A hollow shaft takes one wrist motor's torque through a robot's forearm. Two thinner shafts run inside it. Positions are from the rear face of its own bearing, forward positive.
- Ball bearing 45 × 58 × 7 at 0 to 7; a 45 mm seal race at −8 to 0.
- Spur gear, bore 45 with a 14 mm keyway, at −29 to −8. It must slide on by hand and be kept there.
- Reducer input at 512 to 558: bore 45, keyway 14.
- The next shaft is 25 mm; its rings of 27.4 sit beyond both ends of this part. This part carries that shaft's bearing, 37 × 7, at −35 to −28, and right in front of it a seal of 35 × 4.
- Nothing may reach behind −35.8.
- 3,530 rpm; 11 N·m at most.
- Required: 400 a year.

Torque hardly matters: 11 N·m gives under 5 MPa even at the thinnest wall. The fits and the speed set the sizes. I use drawn C45 tube, 48 mm outside and 33 mm inside, which leaves 4 mm all round the inner shaft. Between its supports it would whirl at about 400 Hz, against 59 Hz running.

Both ends are turned down to 45 mm for bearing, gear and reducer, and their seats are ground. The gear's seat is a hair under size so that it slides on by hand, and a circlip groove keeps it there. Keyseats are 18 mm long at the gear and 36 mm at the reducer.

The rear end is bored to 37 and 35 mm for the inner shaft's bearing and seal. That costs wall: for 3 mm of length the gear's keyseat lies over the seal's seat, with just 1 mm of steel between. The load is light, but the seal must be pressed in with care. A square edge at the mouth of its 35 mm seat could shave the seal, so the seat begins with a lead-in 0.3 mm deep and 0.5 mm long. The gap of 0.5 mm between bearing and seal has room for it, and 0.7 mm of shoulder is left for the bearing. Bearing tables ask for 1 mm, but the inner shaft slides in this bearing, so the shoulder takes hardly any thrust.

CAD program (CadQuery, mm):

```python
"""Outer tube, along z with forward up. The rear face of its bearing, from which the brief measures, lies at z = 158."""

import cadquery as cq

SLIP = 0.04
PRESS = 0.01
LEAD_IN = 0.5

KEY_W, KEY_IN_SHAFT = 14, 4  # DIN 6885; the tubes take its low form
GEAR_4_KEY, INPUT_4_KEY = 18, 36  # lengths
TUBE_CLIP_THICK = 1.2
GEAR_4_CLIP_THICK, GEAR_4_CLIP_GROOVE = 1.75, 42.5  # DIN 471
CLIP_PLAY = 0.1

REDUCER_4_BELOW = 22
TUBE_4_D = 45
BEARINGS = {"6805": (25, 37, 7), "6809": (45, 58, 7)}
TUBE_4_LIP = (50, 62, 5)
TUBE_5_LIP = (25, 35, 4)
SEAL_RACE = (TUBE_4_D, TUBE_4_LIP[0], 8)
FOREARM_ROOT = 154
FOREARM_END = 695
RETAINER_SEAT = FOREARM_ROOT + 4
TUBE_4_BORE = 33
TUBE_5_FLOAT = 0.8
GEAR_4_TOP, GEAR_5_TOP = RETAINER_SEAT - SEAL_RACE[2], 121
TUBE_4_Z = (GEAR_5_TOP + TUBE_CLIP_THICK + TUBE_5_FLOAT, FOREARM_END + 20)
GEAR_4_CLIP_Z, TUBE_5_LIP_Z = TUBE_4_Z[0] + 4, TUBE_4_Z[0] + BEARINGS["6805"][2] + TUBE_5_LIP[2] + 0.5
SEAT_6805 = BEARINGS["6805"][1] - PRESS
LIP_MOUTH = TUBE_4_Z[0] + BEARINGS["6805"][2]
LIP_LEAD = 0.3  # depth of the lead-in for the inner shaft's seal
TUBE_4_KEYS = {GEAR_4_KEY: 140.5, INPUT_4_KEY: FOREARM_END - 1}

bottom, top = TUBE_4_Z
gear_r = (TUBE_4_D - SLIP / 2) / 2
seat_r = (TUBE_4_D + PRESS) / 2
body_r = (TUBE_4_D + 3) / 2
body_z0, body_z1 = RETAINER_SEAT + BEARINGS["6809"][2], FOREARM_END - REDUCER_4_BELOW - 4
bearing_r, lip_r, bore_r = SEAT_6805 / 2, TUBE_5_LIP[1] / 2, TUBE_4_BORE / 2

# (r, z), with a lead-in on each square outer corner whose step is over 1 mm
outside = [
    (gear_r - LEAD_IN, bottom), (gear_r, bottom + LEAD_IN),
    (gear_r, GEAR_4_TOP), (seat_r, GEAR_4_TOP),
    (seat_r, body_z0), (body_r - LEAD_IN, body_z0), (body_r, body_z0 + LEAD_IN),
    (body_r, body_z1 - LEAD_IN), (body_r - LEAD_IN, body_z1), (seat_r, body_z1),
    (seat_r, top - LEAD_IN), (seat_r - LEAD_IN, top),
]
inside = [
    (bearing_r + LEAD_IN, bottom), (bearing_r, bottom + LEAD_IN),
    (bearing_r, LIP_MOUTH), (lip_r + LIP_LEAD, LIP_MOUTH), (lip_r, LIP_MOUTH + LEAD_IN),
    (lip_r, TUBE_5_LIP_Z), (bore_r, TUBE_5_LIP_Z),
    (bore_r, top - LEAD_IN), (bore_r + LEAD_IN, top),
]
tube = cq.Workplane("XZ").polyline(outside + inside[::-1]).close().revolve(360, (0, 0, 0), (0, 1, 0))

# circlip groove
groove = (
    cq.Workplane("XY", origin=(0, 0, GEAR_4_CLIP_Z - CLIP_PLAY / 2))
    .circle(GEAR_4_CLIP_GROOVE / 2 + 1.5)
    .circle(GEAR_4_CLIP_GROOVE / 2)
    .extrude(GEAR_4_CLIP_THICK + CLIP_PLAY)
)
tube = tube.cut(groove)

# keyseats
for length, z in TUBE_4_KEYS.items():
    keyseat = (
        cq.Workplane("YZ", origin=(TUBE_4_D / 2 - KEY_IN_SHAFT, 0, z))
        .slot2D(length, KEY_W, 90)
        .extrude(KEY_IN_SHAFT + 1)
    )
    tube = tube.cut(keyseat)

result = tube
```
